The front of a robot forearm turns about its own length. A gear motor drives it through this shaft, which also carries its weight and the hand's push.

Distances count from the gear motor's face.

- Motor output: 8 mm diameter with two flats 6 mm apart, their edges rounded to 2.1 mm, 13 mm long.
- Two bearings, 12 x 21 x 5 mm, at 15 to 20 and 67.7 to 72.7 mm, with a spacer sleeve between their inner rings.
- The forearm box starts at 72.7 mm. Its socket is 11.97 mm with two flats 9.47 mm apart and corners rounded to 2.1 mm, to a floor at 85.5 mm. An M4 screw comes through that floor.
- Peak torque 3.1 N m, reversing, with no play in the hand.
- Bending: up to 18 N m at the front bearing.
- Fitted to its motor, the part must pass through a 14 mm hole.
- 40 a year.

Bending rules this shaft, not torque. The bearings fix 12 mm as its diameter, and the weakest place is where the flats begin beside the front bearing. There 18 N m on a section of 141 mm³ makes about 127 MPa, and it reverses as the forearm rolls. I choose 42CrMo4, quenched and tempered to at least 1000 MPa, turned, with the flats milled. Machined, it bears about 340 MPa reversing.

A square step at the end of the flats would be a notch that can raise the stress two and a half times, to about 320 MPa, which leaves too little margin. So that step has a corner radius of 0.5 mm, left by a milling cutter with such a corner, and the stress at most doubles, to about 255 MPa. The flats begin at 71.8 mm, 0.9 mm behind the box, and the radius ends at 72.3 mm. As each bearing may be 0.12 mm narrow, the box may come back to 72.46 mm, and there it still lands on the bearing and not on the radius.

Toward the motor the shaft grows to a 13.8 mm head, which passes the 14 mm hole and forms the shoulder for the rear bearing. In the head a socket 10 mm deep takes the motor's output. It has 0.03 mm of play so that it slides on, and an M3 set screw against one flat then takes up that play.

At the front, two flats 9.5 mm apart press into the box's socket, which is 0.03 mm narrower, so that a reversing torque finds no play. An M4 thread, 11 mm deep, draws the box back against the bearing and clamps both inner rings through the spacer. The tip ends 0.3 mm short of the socket's floor, so the screw always pulls the box tight.

The model, in CadQuery:

```python
"""Roll shaft."""

import cadquery as cq

GEAR_SHAFT = 8
GEAR_FLATS = 6
GEAR_WALL = 3
GEAR_SOCKET = 10
ROLL_BEARING = (12, 21, 5)
ROLL_HEAD = 15
ROLL_FLATS = 9.5
FLATS_BACK = 0.9  # the flats begin this far behind the box, so that the radius of their step ends before it
FLATS_RADIUS = 0.5
SET_SCREW_X = 8.5
TRACK_DEPTH = 3.3
ROOT_FACE = 26
STEM_END = 102
BOX_TANG_TO = 111.5
THREAD_PITCH = {2: 0.4, 2.5: 0.45, 3: 0.5, 4: 0.7, 5: 0.8, 6: 1, 8: 1.25}
LEAD_IN = 0.4


def two_flats(d, across):
    """A round with two flats across x and rounded corners, for both ends of the shaft."""
    return cq.Sketch().circle(d / 2).rect(across, 2 * d, mode="i").vertices().fillet(2.1)


def drive_tang(z, d, across, length):
    """Two flats from z to the shaft's end, with a lead-in and a radius in the corner of their step."""
    plane = cq.Workplane("XY", origin=(0, 0, z))
    tang = plane.placeSketch(two_flats(d - 0.02, across)).extrude(length).faces(">Z").edges().chamfer(LEAD_IN)
    waste = plane.circle(d / 2 + 1).extrude(length + 1).cut(tang)
    rim = 3 * d
    return waste.faces("<Z").edges().filter(lambda e: e.Length() < rim).fillet(FLATS_RADIUS)  # all but the outer rim, which is the longest


floor = STEM_END - ROOT_FACE - TRACK_DEPTH
hub_floor = BOX_TANG_TO - ROOT_FACE

r, start, tip = ROLL_BEARING[0] / 2, GEAR_WALL + 0.5, hub_floor - 0.3
edge = 0.4
part = (
    cq.Workplane("XZ")
    .polyline([
        (0, start), (6.9 - edge, start), (6.9, start + edge), (6.9, ROLL_HEAD),
        (r, ROLL_HEAD), (r, tip - edge), (r - edge, tip), (0, tip),
    ])
    .close()
    .revolve(360, (0, 0, 0), (0, 1, 0))
)
part = part.cut(drive_tang(floor - FLATS_BACK, ROLL_BEARING[0], ROLL_FLATS, tip - floor + FLATS_BACK))

# M4 thread in the tip, with its pilot hole
pitch = THREAD_PITCH[4]
end = cq.Workplane("XY", origin=(0, 0, tip))
part = part.cut(end.circle(4 / 2).extrude(-11))
part = part.cut(end.circle((4 - pitch) / 2).extrude(-(11 + 2 * pitch)))

# socket with two flats for the gear shaft
socket = (
    cq.Workplane("XY", origin=(0, 0, start))
    .placeSketch(two_flats(GEAR_SHAFT + 0.03, GEAR_FLATS + 0.03))
    .extrude(GEAR_SOCKET)
)
part = part.cut(socket)

# its set screw takes up the play of the flats
part = part.cut(cq.Workplane("YZ", origin=(6.9, 0, SET_SCREW_X)).circle(3 / 2).extrude(-4))

result = part
```
